- Fixed axle of a load wheel under a 3 t cellar robot. The wheel turns on it; the axle doesn't turn.
- Datum: outer face of the inboard support plate, z = 0, with z running outboard.
- Support plates: 12.7 mm thick, at z = 0 to 12.7 and 97.7 to 110.4, each with a reamed 25 mm bore.
- Wheel: two 6205 bearings, bore 25, their middles at z = 22.7 and 87.7.
- Load: 11.8 kN upward on the wheel, rolling at up to 0.3 m/s on wet, salty tiles.
- A 6.35 mm keeper plate lies on the face z = 0, with its straight edge 9.6 mm from the axis. It must stop the axle sliding out of place.
- Nothing may stand out beyond z = 110.4, where a cover begins. Inboard, 20 mm is free.
- 20 a year.

Bearings and plates both ask for 25 mm, so the axle is one plain diameter, 24.98 mm, over its whole working length. To change a wheel, the keeper is taken off and the axle is drawn out from the outboard side. A plain end there would give nothing to pull on, and inboard only 7 mm is free behind the head, too little to drive the axle out. So the outboard end has an M8 thread, 16 mm deep, in its middle, for a screw to pull on.

Each bearing passes on 5.9 kN, 16.35 mm from the middle of its support plate. That bends the axle with 96 N m, or 96,000 / 1,530 = 63 MPa, which suits stainless 304 in the wet. The thread's core hole ends at z = 90.15, outboard of the bearing's middle at 87.7, so the most bent length stays solid.

The keeper sits in a groove of 19 mm diameter and 6.6 mm width, just inboard of z = 0. There the 6.35 mm plate has 0.25 mm of end play, and the groove lies outside the loaded length. Its 9.5 mm radius clears the keeper's edge by 0.1 mm. The keeper locks sliding; turning is only resisted by friction, which does no harm in a fixed bore. A head 6.4 mm long, inboard of the groove, backs the keeper. The axle is turned from bar, 122.9 mm long, with 0.5 mm chamfers. Its outboard end lies at z = 109.9, 0.5 mm inside the plate's face. Flush with that face, the end play would let it slide from z = 110.4 to 110.65, 0.25 mm past the limit at the cover; now it reaches 110.15 at most.

The part in CadQuery (millimetres):

```python
"""Wheel axle."""

import cadquery as cq

PITCH = {8: 1.25}
LEAD = 0.5
LOAD_X = 792.75
CHEEK_X = 737.55

END_BACK = 0.5  # the keeper's end play lets the axle slide 0.25 toward the cover
AXLE_LENGTH = 2 * (LOAD_X - CHEEK_X) - END_BACK

head = (
    cq.Workplane("XY", origin=(0, 0, -13))
    .circle(24.98 / 2)
    .extrude(13 - 6.6)
    .edges("%CIRCLE")
    .chamfer(LEAD)
)
neck = cq.Workplane("XY", origin=(0, 0, -6.6)).circle(19 / 2).extrude(6.6)

result = (
    cq.Workplane("XY")
    .circle(24.98 / 2)
    .extrude(AXLE_LENGTH)
    .edges("%CIRCLE")
    .chamfer(LEAD)
    .union(neck)
    .union(head)
    .faces(">Z")
    .workplane(origin=(0, 0, AXLE_LENGTH))
    # for a screw that draws the axle out; the core hole is three pitches deeper
    .cboreHole(round(8 - PITCH[8], 1), 8, 16, depth=16 + 3 * PITCH[8])
)
```
